Four bare 400 V copper bars, 100 mm wide and 10 thick, pass flat through a window in a 2 mm steel partition, and this plate closes the window below them and locates them sideways. Seen from the transformer bay, and measured from the bay's middle at floor level, the bars are centred at -150, 0, 150 and 300 mm, 2005 mm up; the window runs from -265 to 415 mm and from 1440 to 2080 mm up, with pilots for 4.8 mm tapping screws at -280 and 430 mm, 1440 mm up, and a flat upper plate closes down to the bars' top at 2010 mm. The plate sits on the bay side, must come off with the bars in place so that a spanner reaches the breaker behind, and must give at least 25 mm of creepage to the steel; 120 are needed a year.

The plate touches live copper and earthed steel at once, so it has to insulate and still be stiff enough to close a large window. Glass-polyester laminate, 10 mm thick, does both, and a router cuts the whole outline from sheet.

- It measures 740 x 600 mm and laps the window by 30 mm at both sides and below.
- Four notches, 101 mm wide and 10 deep, open upward. The bars have 0.5 mm on each side and lie flush with the top edge, so the upper plate can be plain.
- Because the notches are open, the plate slides along the bars and drops away without a bar being unbolted.
- Each notch has 8 mm reliefs in its lower corners. A round cutter would otherwise leave a radius there, and the square bar would ride up on it.
- From the outer bars to the steel the surface path is 65 mm.
- Two 5.5 mm holes near the bottom take the screws; the bars hold the top sideways.

The model, in build123d:

```python
"""Lower link cleat. x = 0 is the bay's middle, z = 0 the bars' middle, 2005 above the floor; the back, y = 0, lies on the partition."""

from build123d import *

ON_BASE = (Align.CENTER, Align.CENTER, Align.MIN)
CUT = Mode.SUBTRACT
Y = Vector(0, 1, 0)


def span(size, middle=0):
    return middle - size / 2, middle + size / 2


def row(count, pitch, middle=0):
    return [middle + (k - (count - 1) / 2) * pitch for k in range(count)]


TAPPING_CLEAR = 5.5
CORNER_RELIEF = 8
WINDOW_W, WINDOW_X, WINDOW_Z, WINDOW_LAP, WINDOW_T = 680, 75, (1440, 2080), 30, 10  # where the LV links pass, and a spanner reaches the breaker's bolts
LV_PITCH = 150
LV_POLES = row(4, LV_PITCH, LV_PITCH / 2)  # L1, L2, L3, N
BAR_W = 100
BAR_T = 10
LINK_Z = 2005


def block(xs, ys, zs, mode=Mode.ADD):
    """A box between the given faces, on the piece that is being built."""
    with Locations((min(xs), min(ys), min(zs))):
        Box(*(abs(b - a) for a, b in (xs, ys, zs)), align=Align.MIN, mode=mode)


def boss(points, way, d, length, mode=Mode.ADD):
    """Round bosses that start at the points, on the piece that is being built."""
    with Locations(*[Plane(p, z_dir=way).location for p in points]):
        Cylinder(d / 2, length, align=ON_BASE, mode=mode)


def drill(points, way, d, depth):
    boss(points, way, d, depth, CUT)


def window_screws(z):
    return [(x, z) for x in span(WINDOW_W + WINDOW_LAP, WINDOW_X)]


heights = (WINDOW_Z[0] - WINDOW_LAP, LINK_Z + BAR_T / 2)
screw_z = WINDOW_Z[0]

with BuildPart() as piece:
    block(span(WINDOW_W + 2 * WINDOW_LAP, WINDOW_X), (-WINDOW_T, 0), [z - LINK_Z for z in heights])
    for x in LV_POLES:
        block(span(BAR_W + 1, x), (-WINDOW_T, 0), span(BAR_T), CUT)
        drill([(u, 0, -BAR_T / 2) for u in span(BAR_W + 1 - CORNER_RELIEF, x)], -Y, CORNER_RELIEF, WINDOW_T)
    drill([(x, 0, z - LINK_Z) for x, z in window_screws(screw_z)], -Y, TAPPING_CLEAR, WINDOW_T)

result = piece.part
```
